The plate asked for here closes the front of a three-jaw gripper and clamps down a centre tube; 600 a year are needed. It rests on the tube's collar, which is the datum: a 9.8 mm lip rises 0.5 mm from it round an M8 thread that must stay reachable, and three lugs have 2.4 mm holes for M2 countersunk screws, 10 mm from the axis and 120° apart. The round recess about it is 28.6 mm across, with the housing's deck 0.8 mm above the datum. Midway between the screws, three jaws slide 0.2 mm beneath the plate, and their finger pads, 1.6 mm above the datum, come in to 15.1 mm from the axis. Dust and knocks are usual, and fingers must pass over it freely.

The plate is thin and even, so I cut its outline and through holes on the laser from stainless 304 sheet, which needs no coating after knocks and scratches. The laser can't cut to a depth, so the three countersinks are then machined from above and the counterbore from below.

The thickness is 1.2 mm. A countersink for an M2 head, 4.4 mm down to a 2.4 mm hole at 90°, is 1.0 mm deep and leaves 0.2 mm under it. The plate then stands 0.4 mm above the deck but 0.4 mm below the finger pads, so fingers clear it.

The outline is a 28.3 mm circle with three flats 13.8 mm from the axis, which leave 1.3 mm to the pads when the jaws are closed. An 8.2 mm hole lets the M8 thread through. On the underside a 10 mm counterbore, 0.6 mm deep, takes the tube's lip, centres the plate on it and lets the plate bear on the collar. The parts are tumbled to take off the burrs.

The model, in CadQuery:

```python
"""Top cover."""

import cadquery as cq

FLAT_ANGLES = (30, 150, 270)
COVER_D = 28.3
COVER_FLAT = 13.8
COVER_T = 1.2
COVER_HOLE_D = 8.2
COVER_SCREW_R = 10
COVER_SINK_D = 4.4
COVER_SCREW_CLEAR = 2.4
TUBE_SEAT_D = 10
TUBE_SEAT_DEPTH = 0.6

# A triangle's corners lie twice as far out as its flats
flats = (
    cq.Workplane("XY")
    .polygon(3, 4 * COVER_FLAT)
    .extrude(COVER_T)
    .rotate((0, 0, 0), (0, 0, 1), FLAT_ANGLES[0])
)

cover = (
    cq.Workplane("XY")
    .circle(COVER_D / 2)
    .circle(COVER_HOLE_D / 2)
    .extrude(COVER_T)
    .intersect(flats)
    .faces(">Z")
    .workplane(origin=(0, 0, COVER_T))
    .polarArray(COVER_SCREW_R, FLAT_ANGLES[0], 360, len(FLAT_ANGLES))
    .cskHole(COVER_SCREW_CLEAR, COVER_SINK_D, 90)
)

# The seat for the lip round the tube's mouth
cover = cover.cut(cq.Workplane("XY").circle(TUBE_SEAT_D / 2).extrude(TUBE_SEAT_DEPTH))

result = cover
```
